At the free end of a motor shaft, one part is to keep the toothed pulley from moving along the shaft under 490 N either way, and to stop the belt from running off. Shaft and pulley end in the same plane; from the shaft's axis there is an M6 thread in the shaft's own 20 mm end, and two more in the pulley, 17 mm to either side on one line. The belt's back runs at about 74.5 mm diameter, the place is dusty and sometimes wet, and the yearly need is 3,000.

A flat disc across both end faces does both jobs. The middle screw ties it to the shaft and the outer two tie it to the pulley. When the belt pushes towards the motor, the pulley hangs on the two outer screws, 245 N each, and the disc rests on the shaft's end. A pull the other way goes to the middle screw.

The diameter is 82 mm, nearly 4 mm above the belt's back, which is enough to guide its edge. The disc has three 6.6 mm clearance holes in a row and no centring edge, as the pulley is already centred by the shaft.

So it needs no machining: it is laser-cut from 3 mm S235, tumbled to take the burr off where the belt may rub, and zinc plated.

CAD program (FreeCAD, mm):

```python
"""End disc."""

import FreeCAD as App
import Part
from FreeCAD import Vector
from math import cos, radians, sin

CLEAR = {2: 2.4, 2.5: 2.9, 3: 3.4, 4: 4.5, 5: 5.3, 6: 6.6, 12: 13.5}
GUIDE_D = 82
GUIDE_T = 3
END_SCREW_PITCH = 34


def polar(radius, angle):
    return radius * cos(radians(angle)), radius * sin(radians(angle))


def circle_of(radius, count, first=0):
    return [polar(radius, first + 360 * k / count) for k in range(count)]


END_SCREW_POINTS = circle_of(END_SCREW_PITCH / 2, 2, 90)

disc = Part.makeCylinder(GUIDE_D / 2, GUIDE_T)
for x, y in [(0, 0), *END_SCREW_POINTS]:
    disc = disc.cut(Part.makeCylinder(CLEAR[6] / 2, GUIDE_T + 2, Vector(x, y, -1)))

result = disc
Part.show(result)
```
